Each tail panel of a survey aircraft plugs onto a stub on the fuselage. This is the starboard stub.

Datum: leading edge of the panel's root section; y aft, x outboard along the panel.
- Root section: chord 179, 10% thick, symmetrical. The panel rises 28°.
- Fuselage: a tapering cone, about 35 to 25 in radius here; the root face is 44 along the panel from its middle plane, which the panel's chord plane meets 4 above the fuselage's axis.
- An 8 mm rod at y 60 and a 4 mm pin at y 140 pass through and carry the panel; the rod alone places it fore and aft.
- Plug at y 88: body 10 x 8, flange 18 x 8 and from 4.3 to 9 inside the root face, floating 1 each way; keeper 34 x 13, 1.5 thick, on two 2.2 x 6.5 tapping screws 27 apart. Its leads need a 7 mm way.
- An M3 screw comes down through the panel at y 48, x 8, and must keep it from sliding off against 50 N.
- 200 a year; outdoors.

The panel's bending goes through rod and pin, so the stub has three smaller jobs: fair the joint, hold the plug and stop the panel from sliding off.

It takes the root section and flares by a few millimetres toward the fuselage, where it is cut to the cone with a bond line. Bores of 8.3 and 4.3 let rod and pin through, and the rod is bonded in. The plug floats in a pocket of 20 x 10 behind a 4 mm recess for its keeper.

Against sliding off, a tongue of 10 x 5 reaches 14 into the panel, and the screw's end stands in its eye. The eye is 3.6 along the panel, so there is little play that way, and 4.6 fore and aft, so the screw never fights the rod. Beside the eye 27 mm² remain; 50 N gives 2 MPa. The tongue's end is chamfered to find its pocket.

Sintered PA12 suits a flared piece with such detail. It is painted.

The model, in CadQuery:

```python
"""Starboard tail root, in the panel's axes: x to port from the fuselage's middle plane, y aft from its nose, z up, square to the panel.
The datum, the leading edge of the panel's root section, lies at (-44, 1062, 0), and outboard is -x."""

import math
import cadquery as cq

GLUE = 0.15  # bond line
HULL_DRAFT = 1
HULL_ROWS = [  # y, half width, height above the axis, depth below it, fullness above, fullness below
    (0, 0, 0, 0, 2, 2), (12, 25, 27, 21, 2.1, 2.1), (40, 46, 51, 38, 2.3, 2.2), (90, 65, 73, 55, 2.5, 2.3),
    (160, 79, 90, 68, 2.6, 2.4), (260, 89, 101, 79, 2.6, 2.4), (380, 93, 103, 88, 2.6, 2.4), (520, 91, 94, 94, 2.6, 2.4),
    (660, 80, 78, 91, 2.6, 2.4), (800, 63, 62, 78, 2.5, 2.3), (940, 46, 48, 59, 2.4, 2.2), (1080, 34, 37, 42, 2.2, 2.1),
    (1180, 28, 30, 31, 2.1, 2), (1255, 24.5, 24.5, 24.5, 2, 2), (1300, 24.5, 24.5, 24.5, 2, 2)]
HULL_STATIONS = (45, 57, 72, 90, 110, 134, 160, *range(190, 1240, 35), 1240, 1255, 1272, 1290)
SIGNAL_PLUG = (10, 8)

PLUG_DEPTH = 9
KEEPER_SINK = 4
KEEPER_T = 1.5
KEEPER_RIM = 1.5
KEEPER_LAP = 2
KEEPER_EDGE = 3.5

# A plug that mates blind floats in a sponge sleeve, its flange caught between the floor of its pocket and a screwed keeper
MOUNT_PLAY = 1  # to each side
FLANGE = (SIGNAL_PLUG[0] + 2 * (2 * MOUNT_PLAY + KEEPER_LAP), SIGNAL_PLUG[1])
KEEPER_PITCH = FLANGE[0] + 2 * (MOUNT_PLAY + KEEPER_EDGE)
KEEPER = (KEEPER_PITCH + 2 * KEEPER_EDGE, SIGNAL_PLUG[1] + 2 * (MOUNT_PLAY + KEEPER_RIM))

TAIL_Z = 4
DIHEDRAL = 28
TAIL_ROOT_X, TAIL_LEAD, TAIL_TRAIL = 44, 1062, 1241  # along the panel, leading edge, trailing edge
TAIL_THICK = 10  # per cent of the chord
TAIL_EDGE = 1.2  # thickness of the trailing edge
TAIL_ROOT_ROWS = [(44, 0), (39, 0.6), (33, 2), (26, 3.5), (16, 4.5)]
TAIL_RODS = ((1122, 8, 104), (1202, 4, 62))  # y, diameter, outer end
TAIL_ROD_FROM = 9
TAIL_WIRE_Y = 1150
TAIL_WIRE_D = 7
TAIL_LOCK_AT, TAIL_LOCK_L = (52, 1110, 8), 12  # the seat of the screw that locks a panel, and its length
TONGUE = (14, 10, 5)
TONGUE_EYE = (3.6, 4.6)


def curve(points):
    return cq.Edge.makeSpline(points, parameters=list(range(len(points))))


def oval(angle, fullness):
    """A point of the unit section: fullness 2 is a circle, more is squarer."""
    c, s = math.cos(math.radians(angle)), math.sin(math.radians(angle))
    r = (abs(c) ** fullness + abs(s) ** fullness) ** (-1 / fullness)
    return r * c, r * s


def hull_row(y):
    """The fuselage's sizes at y, on a curve through its rows that never overshoots them."""
    at = [math.sqrt(row[0]) for row in HULL_ROWS]
    k = min(sum(a <= math.sqrt(y) for a in at), len(at) - 1) - 1
    step = at[k + 1] - at[k]
    t, sizes = (math.sqrt(y) - at[k]) / step, []
    for column in list(zip(*HULL_ROWS))[1:]:
        rates = [(b - a) / (q - p) for a, b, p, q in zip(column, column[1:], at, at[1:])]
        slopes = [rates[0], *(2 * p * q / (p + q) if p * q > 0 else 0 for p, q in zip(rates, rates[1:])), rates[-1]]
        sizes.append((1 + 2 * t) * (1 - t) ** 2 * column[k] + t * t * (3 - 2 * t) * column[k + 1]
                     + step * t * (1 - t) * ((1 - t) * slopes[k] - t * slopes[k + 1]))
    return sizes


def hull_skin(y, angle, way):
    half, top, bottom, full_top, full_bottom = hull_row(y)
    x, z = oval(angle, full_top if way > 0 else full_bottom)
    z *= top if way > 0 else bottom
    return cq.Vector(x * (half - z * math.tan(math.radians(HULL_DRAFT))), y, way * z)


def hull_normal(y, angle, way):
    along = hull_skin(y + 0.05, angle, way) - hull_skin(y - 0.05, angle, way)
    return along.cross(hull_skin(y, angle + 0.05, way) - hull_skin(y, angle - 0.05, way)).normalized() * way


def hull_point(y, angle, way, depth=0):
    """The point of the section at y that lies depth under the skin."""
    normal = hull_normal(y, angle, way)
    return hull_skin(y, angle, way) - cq.Vector(normal.x, 0, normal.z) * (depth / (normal.x ** 2 + normal.z ** 2))


def hull_section(y, depth):
    upper, lower = ([hull_point(y, 10 * k, way, depth) for k in range(19)] for way in (1, -1))
    for k in (0, -1):
        upper[k] = lower[k] = cq.Vector(upper[k].x, y, 0)
    return cq.Wire.assembleEdges([curve(upper), curve(lower[::-1])])


def hull(depth):
    return cq.Workplane(obj=cq.Solid.makeLoft([hull_section(y, depth) for y in HULL_STATIONS]))


def foil_point(x, lead, v, depth=0):
    """A point of a four-digit section: v runs from -1 at the lower trailing edge through 0 at the nose to 1."""
    def skin(v):
        u, chord = 1 - math.cos(v * math.pi / 2), TAIL_TRAIL - lead
        half = TAIL_THICK / 20 * (0.2969 * math.sqrt(u) - 0.126 * u - 0.3516 * u ** 2 + 0.2843 * u ** 3 - 0.1036 * u ** 4)
        return cq.Vector(x, lead + chord * u, math.copysign(chord * half + TAIL_EDGE / 2 * u, v))

    along = (skin(min(v + 1e-4, 1)) - skin(max(v - 1e-4, -1))).normalized()
    return skin(v) + cq.Vector(0, along.z, -along.y) * depth


def foil_wire(x, lead, depth=0, count=28):
    points = [foil_point(x, lead, -1 + 2 * k / count, depth) for k in range(count + 1)]
    return cq.Wire.assembleEdges([curve(points), cq.Edge.makeLine(points[-1], points[0])])


def across_wing(x, y):
    """A workplane square to the panel's span."""
    return cq.Workplane("YZ", origin=(x, y, 0))


stub = cq.Workplane(obj=cq.Solid.makeLoft(
    [foil_wire(x - 0.05, TAIL_LEAD - 2 * swell, -swell) for x, swell in TAIL_ROOT_ROWS]))
stub = stub.cut(hull(-GLUE).translate((0, 0, -TAIL_Z)).rotate((0, 0, 0), (0, 1, 0), DIHEDRAL))

# the end of the panel's screw stands in its eye
tongue = across_wing(TAIL_ROOT_X - 1, TAIL_LOCK_AT[1]).rect(TONGUE[1] + 2 * GLUE, TONGUE[2] + 2 * GLUE).extrude(TONGUE[0] + 1)
tongue = across_wing(TAIL_ROOT_X - 1, TAIL_LOCK_AT[1]).rect(*TONGUE[1:]).extrude(TONGUE[0] + 1)
stub = stub.union(tongue).faces(">X").edges().chamfer(1)
stub = stub.cut(
    cq.Workplane("XY", origin=TAIL_LOCK_AT).slot2D(TONGUE_EYE[1], TONGUE_EYE[0], 90).extrude(-TAIL_LOCK_L))

# For the rods and the servo's lead.
for y, d, end in TAIL_RODS:
    stub = stub.cut(across_wing(TAIL_ROD_FROM - 0.1, y).circle(d / 2 + GLUE).extrude(end + 1 - TAIL_ROD_FROM + 0.1))
stub = stub.cut(across_wing(0, TAIL_WIRE_Y).circle(TAIL_WIRE_D / 2).extrude(TAIL_ROOT_X + 15))

# The plug's pocket, the keeper's recess, and the pilot holes of its screws.
stub = stub.cut(
    across_wing(TAIL_ROOT_X - PLUG_DEPTH - 0.05, TAIL_WIRE_Y)
    .rect(FLANGE[0] + 2 * MOUNT_PLAY, FLANGE[1] + 2 * MOUNT_PLAY)
    .extrude(PLUG_DEPTH + 0.05 + 5))
stub = stub.cut(
    across_wing(TAIL_ROOT_X - KEEPER_SINK, TAIL_WIRE_Y)
    .slot2D(KEEPER[0] + 2 * GLUE, KEEPER[1] + 2 * GLUE)
    .extrude(KEEPER_SINK + 5))
stub = stub.cut(
    across_wing(TAIL_ROOT_X + KEEPER_T - KEEPER_SINK, TAIL_WIRE_Y)
    .pushPoints([(-KEEPER_PITCH / 2, 0), (KEEPER_PITCH / 2, 0)])
    .circle(1.7 / 2)
    .extrude(-8))

result = stub.mirror("YZ")
```
